Rear end of a 60 mm square servo motor for a robot's wrist, 3,000 a year. It carries the rear bearing, and the brake works against it. The origin is the shaft's axis at the joint with the housing; z points to the rear.

- Housing: 60 mm square, 9 mm corner radius, 50 mm bore, four M3 threads on a 70 mm circle at 45°.
- Bearing 6 x 13 x 5, from z = -2.8 to 2.2; behind it a spring washer, 10.6 x 12.8 mm, 0.8 mm high when fitted.
- Brake: its friction disc, 33 mm across, runs on the part's rear face at z = 5 and brakes 0.5 N·m. Three M3 screws on a 40 mm circle, the first on +x, hold it and enter 5 mm.
- Cover: two M3 screws at (26.5, 15.5) and (-26.5, -15.5).
- The windings' leads pass at (0, -21) in a 5 mm bush.
- The cover must come off without freeing bearing or brake.

Since the brake disc rubs directly on the rear face, the part is steel; aluminium would score. It is laser-cut from plate to the housing's outline, then turned on both sides so that pilot, bearing seat and friction face run true to each other.

The rim is 5 mm thick. In the middle a pilot, 49.98 mm across, stands 2 mm into the housing. It centres the shield and also makes the middle 7 mm thick, which gives the brake's screws full threads and holds most of the bearing.

The bearing's seat is 13 mm across and 5 mm deep. It ends in a ledge round an 11 mm hole, against which the spring washer pushes the bearing forward.

Each job has its own screws: four clearance holes in the corners for the housing, three threads for the brake and two for the cover. Taking the cover off therefore disturbs nothing else. The lead hole lies outside the friction disc.

The part in build123d (millimetres):

```python
"""Wrist motor shield."""

import math
from types import SimpleNamespace as Sizes
from build123d import *

LEAD_IN = 0.5
CLEAR = {3: 3.4, 4: 4.5, 5: 5.5, 6: 6.6, 8: 9, 10: 11, 16: 18}
MIDDLE = [(0, 0)]


def circle(d, count, start=0):
    """Spots evenly spaced on a circle."""
    return [(d / 2 * math.cos(math.radians(start + 360 * k / count)), d / 2 * math.sin(math.radians(start + 360 * k / count))) for k in range(count)]


def top(z):
    return Plane.XY.offset(z)


SMALL_SQUARE = 60
SMALL_CORNER = 9
SMALL_BOLTS = circle(70, 4, 45)
SMALL_STATOR = Sizes(od=50, ends=4, bore=35, gap=0.6, rotor_bore=26, rim=1.6, slots=18, poles=20, z=-12)
SMALL_REAR = (6, 13, 5)
SMALL_BRAKE = Sizes(od=46, length=25, pcd=40, hole=3.2, sleeve=5, disc=4, plate=2.5, gap=0.1, bore=6, key=2, key_h=1, hub=10.5, hub_l=8)
SMALL_SHIELD_T = 5
SMALL_PILOT = 2
SMALL_LEAD_HOLE = [(0, -21)]
SMALL_LEAD_D = 5
SMALL_BRAKE_SCREWS = circle(SMALL_BRAKE.pcd, 3)
SMALL_COVER_SCREWS = [(-26.5, -15.5), (26.5, 15.5)]


def outline(points, r=0, inset=0):
    """A polygon with round corners, which may be set in."""
    with BuildSketch() as shape:
        with BuildLine():
            Polyline(*points, close=True)
        make_face()
        if inset:
            offset(amount=-inset, kind=Kind.INTERSECTION)
        if r:
            fillet(shape.vertices(), r)
    face = shape.face()
    return face if face.normal_at().Z > 0 else -face


def oblong(size, r=0, at=(0, 0)):
    (w, h), (x, y) = size, at
    return outline([(x - w / 2, y - h / 2), (x + w / 2, y - h / 2), (x + w / 2, y + h / 2), (x - w / 2, y + h / 2)], r)


def turned(points, face=Plane.XY):
    """A section of (radius, height) turned about the normal of a face."""
    with BuildPart() as round_body:
        with BuildSketch(Plane.XZ) as cut:
            with BuildLine():
                Polyline(*[p[:2] for p in points], close=True)
            make_face()
            for x, y, corner in (p for p in points if len(p) == 3):
                fillet(cut.vertices().sort_by_distance((x, y, 0))[0], corner)
        revolve(axis=Axis.Z)
    return round_body.part.moved(face.location)


def steps(start, *lengths, inside=False, edge=LEAD_IN):
    """The line of a shaft or bore from start through (diameter, end) steps, with its outer corners chamfered."""
    sign, points = -1 if inside else 1, []
    for k, (d, end) in enumerate(lengths):
        low = lengths[k - 1][1] if k else start
        drops = [sign * (d - lengths[i][0]) / 2 if 0 <= i < len(lengths) else 2 * edge for i in (k - 1, k + 1)]
        a, b = (max(0, min(edge, drop / 2, (end - low) / 3)) for drop in drops)
        points += [(d / 2 - sign * a, low), (d / 2, low + a)] if a else [(d / 2, low)]
        points += [(d / 2, end - b), (d / 2 - sign * b, end)] if b else [(d / 2, end)]
    return points


def spindle(outside, inside=None):
    """A turned body between an outer line and a bore's line, or the axis."""
    return turned(outside + (inside[::-1] if inside else [(0, outside[-1][1]), (0, outside[0][1])]))


def place(cutter, face, spots, mode=Mode.SUBTRACT):
    add([cutter.moved(face.location * Pos(*spot)) for spot in spots], mode=mode)


def bore(face, d, depth, spots=MIDDLE, above=0):
    """A flat-bottomed hole, or with depth 0 a round face; above: the stock that stands over the face."""
    place(Solid.make_cylinder(d / 2, depth + above, top(-depth)), face, spots)


SMALL_OUTLINE = ((SMALL_SQUARE, SMALL_SQUARE), SMALL_CORNER)
SMALL_SHIELD_BORE = steps(-SMALL_PILOT, (SMALL_REAR[1], SMALL_REAR[2] - SMALL_PILOT), (11, SMALL_SHIELD_T), inside=True, edge=0.3)
SMALL_SHIELD_FRONT = steps(-SMALL_PILOT, (SMALL_STATOR.od - 0.02, 0), (2 * SMALL_SQUARE, 1), edge=0.4)[:-4]

with BuildPart() as shield:
    extrude(oblong(*SMALL_OUTLINE), amount=SMALL_SHIELD_T)
    add(spindle(SMALL_SHIELD_FRONT))
    add(spindle(SMALL_SHIELD_BORE), mode=Mode.SUBTRACT)
    bore(top(SMALL_SHIELD_T), CLEAR[3], SMALL_SHIELD_T, SMALL_BOLTS)
    bore(top(SMALL_SHIELD_T), 3, SMALL_SHIELD_T + SMALL_PILOT, SMALL_BRAKE_SCREWS)
    bore(top(SMALL_SHIELD_T), 3, SMALL_SHIELD_T, SMALL_COVER_SCREWS)
    bore(top(SMALL_SHIELD_T), SMALL_LEAD_D, SMALL_SHIELD_T + SMALL_PILOT, SMALL_LEAD_HOLE)

result = shield.part
```
